The moving plate of a guided air cylinder joins three rods and carries 25 kg of tooling, with 197 N sideways; its underside and the middle rod's axis are the datum. Two guide rods with 16.04 mm press ends and 17.92 mm shoulders stand 47.5 mm left and right, and the middle rod's tip, 15.2 mm across with flats 11 apart, enters 2.5 mm and must be kept from turning while an M8 bolt (13 mm hexagon, 3.5 high) is tightened to 15 N m from above. Tools lie flat on top, on four M6 at 66 x 33 mm and two 5 mm dowels 66 apart on the centre line; there is room for 145 x 55 x 16 mm, and 1,000 are needed yearly.

The bolt's torque ends in a shallow slot, which could see about 250 MPa by estimate, and two press fits hold the guides. 6061 aluminium yields at about 270, which leaves hardly any margin, so the plate is 42CrMo4, bought quenched and tempered.

Its 8 mm thickness is a sum: a 4 mm pocket that sinks the bolt head, a 1.5 mm web, and the 2.5 mm slot. The web is squeezed between bolt head and rod.

The slot is 11.15 mm wide, so it holds the flats, but 17 mm long. With the 9 mm bolt hole this lets the middle rod settle between the guides before it is clamped. The pocket is 20 mm wide for a socket spanner.

The guide holes are a plain 16 mm, and the rods' shoulders set the depth on the underside.

The plate, 124 x 45 mm, is sawn from flat bar, milled from both faces and blackened.

The model, in OpenSCAD:

```openscad
// Tool plate.

$fn = 96;

LEAD_IN = 0.5;  // chamfers
EDGE = 0.3;
GUIDE_PITCH = 95;
DOWEL_D = 5;
PLATE_L = 124;
PLATE_W = 45;
PLATE_T = 8;
TOOL_HOLE_D = 6;  // four M6
TOOL_HOLE_X = 66;
TOOL_HOLE_Y = 33;
BOLT_POCKET_D = 20;
BOLT_POCKET_DEPTH = 4;
BOLT_HOLE_D = 9;  // lets the piston rod find its own line
KEY_SLOT_L = 17;  // in the underside: it holds the rod's flats while the bolt is turned
KEY_SLOT_DEPTH = 2.5;
KEY_SLOT_R = 3;
KEY_PLAY = 0.15;  // across the flats
HOLE_EDGE = 0.2;
SPIGOT_D = 16;
FLATS_AF = 11;
GUIDES = [for (side = [-1, 1]) [side * GUIDE_PITCH / 2, 0]];
TOOL_HOLES = [for (i = [-1, 1], j = [-1, 1]) [i * TOOL_HOLE_X / 2, j * TOOL_HOLE_Y / 2]];
DOWELS = [for (side = [-1, 1]) [side * TOOL_HOLE_X / 2, 0]];
eps = 0.01;

// A flat-bottomed hole from the origin toward -z, with a lead-in chamfer.
module seat(d, depth, lead) {
    rotate_extrude()
        polygon([
            [0, -depth], [d / 2, -depth], [d / 2, -lead],
            [d / 2 + lead + eps, eps], [0, eps]
        ]);
}

// A hole through the plate, chamfered by lead on top and HOLE_EDGE below.
module through_hole(d, lead) {
    rotate_extrude()
        polygon([
            [0, -eps], [d / 2 + HOLE_EDGE + eps, -eps], [d / 2, HOLE_EDGE],
            [d / 2, PLATE_T - lead], [d / 2 + lead + eps, PLATE_T + eps], [0, PLATE_T + eps]
        ]);
}

module outline() {
    hull() {
        square([PLATE_L, PLATE_W - 2 * EDGE], center = true);
        square([PLATE_L - 2 * EDGE, PLATE_W], center = true);
    }
}

module blank() {
    hull() {
        linear_extrude(PLATE_T) offset(delta = -EDGE) outline();
        translate([0, 0, EDGE]) linear_extrude(PLATE_T - 2 * EDGE) outline();
    }
}

module key_outline(grow = 0) {
    offset(r = KEY_SLOT_R + grow)
        square([KEY_SLOT_L - 2 * KEY_SLOT_R, FLATS_AF + KEY_PLAY - 2 * KEY_SLOT_R], center = true);
}

module key_slot() {
    linear_extrude(KEY_SLOT_DEPTH) key_outline();
    hull() {
        translate([0, 0, -eps]) linear_extrude(eps) key_outline(HOLE_EDGE);
        linear_extrude(HOLE_EDGE) key_outline();
    }
}

difference() {
    blank();
    translate([0, 0, PLATE_T]) seat(BOLT_POCKET_D, BOLT_POCKET_DEPTH, EDGE);
    translate([0, 0, -eps]) cylinder(d = BOLT_HOLE_D, h = PLATE_T + 2 * eps);
    for (p = GUIDES) translate(p) through_hole(SPIGOT_D, LEAD_IN);
    for (p = TOOL_HOLES) translate(p) through_hole(TOOL_HOLE_D, HOLE_EDGE);
    for (p = DOWELS) translate(p) through_hole(DOWEL_D, LEAD_IN);
    key_slot();
}
```
